Design the short link that locks a gripper's jaw. It joins two hardened pins of 2 mm diameter, 6.4 mm apart, one in the crosshead and one in the jaw. Both sit in forks 4 mm wide.

Measured from the pin centres, the crosshead's fork floor is 2.2 mm away and the jaw's is 2.1 mm. During the swing a corner of the jaw comes within 1.28 mm of the link's centreline, 2.45 mm from the jaw pin. The link must pass it on either side, since it may be fitted with either end at the jaw.

The load is compression: about 350 N each time the gripper locks and 682 N at worst. Any play at the pins shows up nearly twelve times larger at the fingers. It turns in grease, and we need 2,000 a year.

A straight-sided link as wide as its eyes would be 1.9 mm from centreline to edge and would hit the jaw's corner at 1.28 mm. So the sides are waisted with a 4 mm radius, which passes the corner with 0.25 mm to spare. Both sides are alike, so the link passes the corner either way round. Only one face has the 0.3 mm lead-ins at its holes, and that face goes toward the entering pins.

The waist is 1.91 mm wide and 3.9 mm thick: 682 / 7.5 = 91 MPa. The eyes have a 1.9 mm radius, which leaves 0.2 mm to the nearer fork floor and 0.9 mm of metal beside the pin. Pressure on the pin reaches about 95 MPa, which calls for a hard plate; 450 HB wear steel needs no further heat treatment.

The outline is laser cut. The faces are then ground to 3.9 mm, for 0.1 mm of room in the forks. The holes are finished afterwards to 2.01 mm, since a laser edge could not hold 0.01 mm of play.

The part in build123d (millimetres):

```python
"""Toggle link."""

from math import sqrt
from build123d import *

EDGE = 0.2  # edge break
LEAD = 0.3  # lead-in of seats and bores
CLOSE = 0.01  # play of the toggle's pins and pivots, which are selected to it: the fingers magnify it twelve times
PIN = 2  # DIN 5402-3 needle rollers, whose length is never over nominal
LINK_LENGTH, LINK_THICKNESS, LINK_EYE, LINK_WAIST_RADIUS = 6.4, 3.9, 1.9, 4  # the waist passes the corner in the jaw's fork
DOWNWARD = (Align.CENTER, Align.CENTER, Align.MAX)


def facing(normal, *points):
    """Places at these points whose z looks out of the face."""
    return Locations(*[Plane(origin=point, z_dir=normal).location for point in points])


def plain_hole(diameter, depth, lead=EDGE):
    Cylinder(diameter / 2, depth, align=DOWNWARD, mode=Mode.SUBTRACT)
    if lead:
        Cone(diameter / 2, diameter / 2 + lead, lead, align=DOWNWARD, mode=Mode.SUBTRACT)


def link_outline():
    """Two eyes joined by a waist that clears the jaw."""
    reach = LINK_EYE + LINK_WAIST_RADIUS
    rise = sqrt(reach**2 - (LINK_LENGTH / 2) ** 2)
    x, y = LINK_LENGTH / 2 * LINK_EYE / reach, rise * LINK_EYE / reach
    waist = rise - LINK_WAIST_RADIUS
    with BuildSketch() as outline:
        with BuildLine():
            ThreePointArc((x, y), (-LINK_EYE, 0), (x, -y))
            ThreePointArc((x, -y), (LINK_LENGTH / 2, -waist), (LINK_LENGTH - x, -y))
            ThreePointArc((LINK_LENGTH - x, -y), (LINK_LENGTH + LINK_EYE, 0), (LINK_LENGTH - x, y))
            ThreePointArc((LINK_LENGTH - x, y), (LINK_LENGTH / 2, waist), (x, y))
        make_face()
    return outline.sketch


with BuildPart() as link:
    extrude(link_outline(), amount=LINK_THICKNESS / 2, both=True)
    with facing((0, 0, 1), *[(x, 0, LINK_THICKNESS / 2) for x in (0, LINK_LENGTH)]):
        plain_hole(PIN + CLOSE, LINK_THICKNESS, LEAD)

result = link.part
```
